A sleeper conveyor lane is a narrow beam with a belt round two drums. This is the side plate that alone carries both drums. Positions are (along, up) in mm from the middle of its bottom edge.

- Drums: 450 mm across, at (±1,075, 330); the belt is 10 mm thick, and its top at 565 mm must stand clear of the plate.
- Motor drum at +1,075: six M12 screws on a 110 mm circle; two cable plugs leave at its centre.
- Idler at −1,075: one M20 axle screw, adjustable by at least 15 mm each way.
- Cross bars meet the plate above 453 mm.
- The beam's floor plate is welded to its inside along the bottom edge.
- The motor drives the belt with up to 5.3 kN, 59 mm from the plate; both strands pull on the drum.
- M6 earth screw; cleaners reach in from the side, and the cell's fence keeps people out while the belt runs.
- 400 a year.

To drive with 5.3 kN and not slip, at a friction of 0.3 over half a turn, the belt needs 8.7 kN in its tight strand and 3.4 kN in its slack one. Together they pull beside the plate and bend it sideways by 12.1 kN x 67 mm = 811 N m, taken to its middle. I use 15.88 mm S235, cut by laser, 2,622 mm long and 500 high. That covers the belt at both ends while the idler is at mid-slot, and stays 65 mm below its top.

Two windows of 594 x 244 mm let a hand in and save 36 kg. They stop 68 mm below the cross bars. Through them an arm can also reach the nips where the belt runs onto the drums, so the drum motor must be locked off before anyone reaches in. Beside a window 256 mm of height remains, and the bending stress there is about 75 MPa, a third of the steel's yield point.

The motor drum gets six 13.5 mm holes and a 56 mm hole for its plugs. The idler's screw runs in a slot 20.6 mm wide that gives 20 mm each way to tension the belt. The earth thread is tapped at (900, 120), in solid plate. Open edges are broken by 0.5 mm; the bottom edge, which is welded, stays square.

The part in CadQuery (millimetres):

```python
"""Far cheek."""

import cadquery as cq

EDGE_BREAK = 0.5  # the chamfer on cut edges that a hand meets
PITCH = {3: 0.5, 4: 0.7, 5: 0.8, 6: 1, 8: 1.25, 10: 1.5, 12: 1.75, 16: 2, 20: 2.5}
TAP_DRILL = {3: 2.5, 4: 3.3, 5: 4.2, 6: 5, 8: 6.8, 10: 8.5, 12: 10.2, 16: 14, 20: 17.5}
CLEAR = {3: 3.4, 4: 4.5, 5: 5.5, 6: 6.6, 8: 9, 10: 11, 12: 13.5, 16: 17.5, 20: 22}
BEAM = (150, 2622, 500)
BEAM_T = 15.88
BEAM_R = 110
BEAM_WINDOW, BEAM_WINDOWS = (594, 244, 40), ((-525, 263), (525, 263))
DRUMS = ((-1075, 330), (1075, 330))
DRUM_BOLT, DRUM_BOLTS, DRUM_PCD = 12, 6, 110
IDLER_BOLT, DRUM_PLUG_HOLE, LANE_EARTH = 20, 56, (900, 120)
TAKE_UP = 20


def earth_thread(at, d=6, deep=9):
    """The cutter for a tapped hole going up from the face at z = 0."""
    r, drill = d / 2, TAP_DRILL[d]
    full = deep + 2 * PITCH[d]
    return (
        cq.Workplane("XZ", origin=(*at, 0))
        .polyline([(0, 0), (r, 0), (r, deep), (drill / 2, deep), (drill / 2, full), (0, full + 0.3 * drill)])
        .close()
        .revolve(360, (0, 0), (0, 1))
    )


windows = (
    cq.Workplane("XY")
    .pushPoints(BEAM_WINDOWS)
    .box(*BEAM_WINDOW[:2], BEAM_T, centered=(True, True, False))
    .edges("|Z")
    .fillet(BEAM_WINDOW[2])
)

# the outline above the floor and the windows are chamfered on both faces
plate = (
    cq.Workplane("XY")
    .box(*BEAM[1:], BEAM_T, centered=(True, False, False))
    .edges("|Z and >Y")
    .fillet(BEAM_R)
    .cut(windows)
    .faces("|Z")
    .edges("not <Y")
    .chamfer(EDGE_BREAK)
)

# both drums are screwed to this cheek, the idler in a slot that takes up the belt
plate = (
    plate.faces(">Z")
    .workplane(origin=(*DRUMS[1], 0))
    .hole(DRUM_PLUG_HOLE)
    .polarArray(DRUM_PCD / 2, 0, 360, DRUM_BOLTS)
    .hole(CLEAR[DRUM_BOLT])
)
slot_wide = IDLER_BOLT + 0.6
idler_slot = (
    cq.Workplane("XY")
    .pushPoints(DRUMS[:1])
    .slot2D(2 * TAKE_UP + slot_wide, slot_wide)
    .extrude(BEAM_T)
)

result = plate.cut(idler_slot).cut(earth_thread(LANE_EARTH))
```
